Two table axes of a benchtop robot stand on this deck, and their motors hang below it. Make 300 a year.

Measure x from the machine's middle, y from the front panel's foremost edge.
- Free opening: x ±271, y 60 to 643.
- Support: two bars 30 wide at y 75 and 520, with M5 threads at x ±125 and ±195.
- Axis centre lines: x ±160; each axis body covers 52 either side. From each line, positive to the right:
  - body screws M5 at ±28, y 100 and 535
  - idler pin M5 at +28, y 129.5
  - belt pulley, 22 across, entering from below at +28, y 590, and shifting ±2 along y
  - motor mount M4 from below, 67 (x) by 20 (y) about the pulley
  - pressed 4 mm dowels at −28, y 120 and 600
  - sensor lead, 10 mm hole at −31.5, y 550
- Load: 100 N on each table, centred anywhere from y 215 to 515.

The deck is a flat plate full of threads, so I cut it by laser from 8 mm 6061-T6 and tap and ream it in a jig. Eight millimetres gives the M5 screws a thread 1.6 diameters long without nuts underneath.

It is 541.4 x 582.4 mm, leaving 0.3 mm to its neighbours all round. Eight countersunk M5 screws hold it to the bars. All of them lie under the axis bodies, so the visible surface stays plain but for four M4 threads of the motor mounts, two to an axis, which come through 9.5 mm to the right of the bodies.

Each pulley passes through a slot 24 mm wide and 28 mm long. That clears its 22 mm flanges by 1 mm at the sides and leaves 3 mm at each end for the 2 mm tensioning shift.

With 100 N on both tables at mid-span, the bare plate would sag 200 x 445³/(48 x 69,000 x 23,000), or about 0.23 mm. The axis bodies bolted on top stiffen it. I accept the rest, because a third bar would add cost and take room from the electronics below.

CAD program (build123d, mm):

```python
"""Deck."""

import math
from build123d import *

BASE_HALF, BASE_FRONT, BASE_REAR = 295, 60, 643
DECK_Z = 140
DECK_T = 8
UNDER_DECK = DECK_Z - DECK_T
SIDE_W = 24
CROSS_Y = (75, 520)
DECK_SCREWS = (-195, -125, 125, 195)
LEAD_HOLE = 10
Z_X = -12
Y_X, Y_SEAT = 160, DECK_Z + 5
Y_FRAMES = {name: Plane((s * Y_X, 0, Y_SEAT), (0, 1, 0), (0, 0, 1)).location for name, s in (("Y1", -1), ("Y2", 1))}
TRAVELS = {"X": (-250 - Z_X, 250 - Z_X), "Y1": (-100, 200), "Y2": (-100, 200), "Z": (-100, 0)}
MOUNT_HOLES = (20, 67)
PULLEY_SLOT = (28, 24)
SENSOR_LEAD = 35
Y_SENSOR = 31.5
Y_FOOT = DECK_Z - Y_SEAT
Y_AT = 315
Y_MOTOR = 590
Y_IDLER = 129.5
Y_BELT = (-28, -1)
Y_BODY_SCREWS, Y_DOWELS = [(x, y) for x in (100, 535) for y in (-28, 28)], [(120, 28), (600, 28)]
REAM_SHORT = 0.6  # a reamer stops this far from the drill's cone
COARSE = {3: 0.5, 4: 0.7, 5: 0.8, 6: 1, 8: 1.25, 12: 1.75}
CLEARANCE = {3: 3.4, 4: 4.5, 5: 5.5, 6: 6.6, 8: 9}
PX, NX, PY, NY, PZ, NZ = (Vector(v) for v in ((1, 0, 0), (-1, 0, 0), (0, 1, 0), (0, -1, 0), (0, 0, 1), (0, 0, -1)))
ADD = Mode.ADD
CUT = Mode.SUBTRACT
BOTH = (-1, 1)


def corners(dx, dy, x=0, y=0):
    """The four points of a dx by dy pattern about x, y."""
    return [(x + i * dx / 2, y + j * dy / 2) for i in BOTH for j in BOTH]


def outline(points, radius=0, mode=ADD):
    """A polygon in the open sketch; a point's third number is the radius of that corner."""
    flat = [p[:2] for p in points]
    if sum(a[0] * b[1] - a[1] * b[0] for a, b in zip(flat, flat[1:] + flat[:1])) < 0:
        flat.reverse()
    face = Face(Wire.make_polygon(flat))
    for x, y, *own in points:
        if r := (own[0] if own else radius):
            face = face.fillet_2d(r, [min(face.vertices(), key=lambda v: math.hypot(v.X - x, v.Y - y))])
    add(face, mode=mode)


def panel(x0, x1, y0, y1, radius=0, mode=ADD):
    outline([(x0, y0), (x1, y0), (x1, y1), (x0, y1)], radius, mode)


def hole(points, way, d, depth, pitch=0, blind=False, seat=None, sink=0, ream=False):
    """Drilled holes that enter at points. pitch: tapped; seat: a counterbore (d, depth); sink: a countersink's d."""
    r, core, past = d / 2, round(d - pitch - 0.2 * ream, 1) / 2, 3 * pitch + REAM_SHORT * ream
    mouth = [(seat[0] / 2, 0), (seat[0] / 2, seat[1]), (r, seat[1])] if seat else [(sink / 2, 0), (r, sink / 2 - r)] if sink else [(r, 0)]
    run_out = [(core, depth), (core, depth + past)] if blind and past else []
    tip = depth + (past + 0.6 * core if blind else 0)
    drill = Solid.revolve(Face(Wire.make_polygon([(x, 0, z) for x, z in [(0, 0), *mouth, (r, depth), *run_out, (0, tip)]])), 360, Axis.Z)
    with Locations(*(Plane(p, z_dir=way) for p in points)):
        add(drill, mode=CUT)


def tapped(points, way, m, depth, blind=False):
    hole(points, way, m, depth, COARSE[m], blind)


def countersunk(points, way, m, depth):
    hole(points, way, CLEARANCE[m], depth, sink=2.24 * m)  # ISO 10642


def dowel_holes(points, way, d, depth, blind=False):
    """Reamed for pressed ISO 2338 pins."""
    hole(points, way, d - 0.02, depth, blind=blind, ream=True)


def spot(frame, *point):
    """A point of that frame in the product."""
    return (frame * Pos(*point)).position


Y_HOME = Y_AT + TRAVELS["Y1"][1] + SENSOR_LEAD

half = BASE_HALF - SIDE_W - 0.3
under = lambda points: [spot(frame, x, y, Y_FOOT) for frame in Y_FRAMES.values() for x, y in points]
with BuildPart() as part:
    with BuildSketch(Plane.XY.offset(UNDER_DECK)):
        panel(-half, half, BASE_FRONT + 0.3, BASE_REAR - 0.3, 1)
        with Locations(*((p.X, p.Y) for p in under([(Y_MOTOR, Y_BELT[0])]))):
            SlotOverall(*PULLEY_SLOT, rotation=90, mode=CUT)
    extrude(amount=DECK_T)
    countersunk([(x, y, DECK_Z) for x in DECK_SCREWS for y in CROSS_Y], NZ, 5, DECK_T)  # these eight lie under the axis bodies
    tapped(under([*Y_BODY_SCREWS, (Y_IDLER, Y_BELT[0])]), NZ, 5, DECK_T)
    tapped(under(corners(*MOUNT_HOLES, Y_MOTOR, Y_BELT[0])), NZ, 4, DECK_T)
    hole(under([(Y_HOME, Y_SENSOR)]), NZ, LEAD_HOLE, DECK_T)
    dowel_holes(under(Y_DOWELS), NZ, 4, DECK_T)

result = part.part
```
